A robot rubs sunscreen over a rough 50 x 50 mm test plate with this piece, which plays the part of a human fingertip under a steady 2 N. It fits on a steel peg that rises from an 18 mm collar: 8 mm across for the first 6 mm, then a bead of 8.8 mm from 7 to 12 mm, then a taper to 5 mm at 15 mm, where the peg ends. It must stay on under sideways rubbing, come off by hand for cleaning, and withstand sunscreen and washing; about 100 are needed a year.

The contact has to be soft and rounded like skin, and the piece has to grip a peg without adhesive. Soft silicone does both, and a simple press mould is enough for 100 a year.

The outside is 22 mm across and 22 mm long, about a finger's width. The end is rounded with 10 mm radius round a 2 mm flat, so no edge scrapes the film when the stroke turns. Over the peg's end lies 7 mm of silicone, so 2 N does not press the steel through.

The bore narrows from 8 mm at the mouth to 7.6 mm at 12 mm depth. The 8.8 mm bead stretches it by 0.5 to 0.6 mm a side and holds the tip on. The bore itself has no undercut, so the mould's core draws straight out. The rim is rounded by 4 mm, which leaves a flat ring to sit on the collar.

CAD program (CadQuery, mm):

```python
"""Fingertip. Its z counts from the robot's tool face: the mouth sits on the collar at z = 129, and the rounded end is at z = 151."""

import cadquery as cq

Z_FINGER = 129
FINGER_R = 11
FINGER_END = 151
PEG = ((4, Z_FINGER), (4, Z_FINGER + 6), (4.4, Z_FINGER + 7), (4.4, Z_FINGER + 12), (2.5, Z_FINGER + 15), (0, Z_FINGER + 15))
MOUTH_ROUND = 4
END_ROUND = FINGER_R - 1

tip = (
    cq.Workplane("XZ")
    .moveTo(*PEG[0])
    .lineTo(FINGER_R - MOUTH_ROUND, Z_FINGER)
    .tangentArcPoint((FINGER_R, Z_FINGER + MOUTH_ROUND), relative=False)
    .lineTo(FINGER_R, FINGER_END - END_ROUND)
    .tangentArcPoint((FINGER_R - END_ROUND, FINGER_END), relative=False)
    .lineTo(0, FINGER_END)
    .lineTo(*PEG[-1])
    .lineTo(*PEG[-2])
    .lineTo(3.8, PEG[-3][1])
    .close()
    .revolve(360, (0, 0, 0), (0, 1, 0))
)

result = tip
```
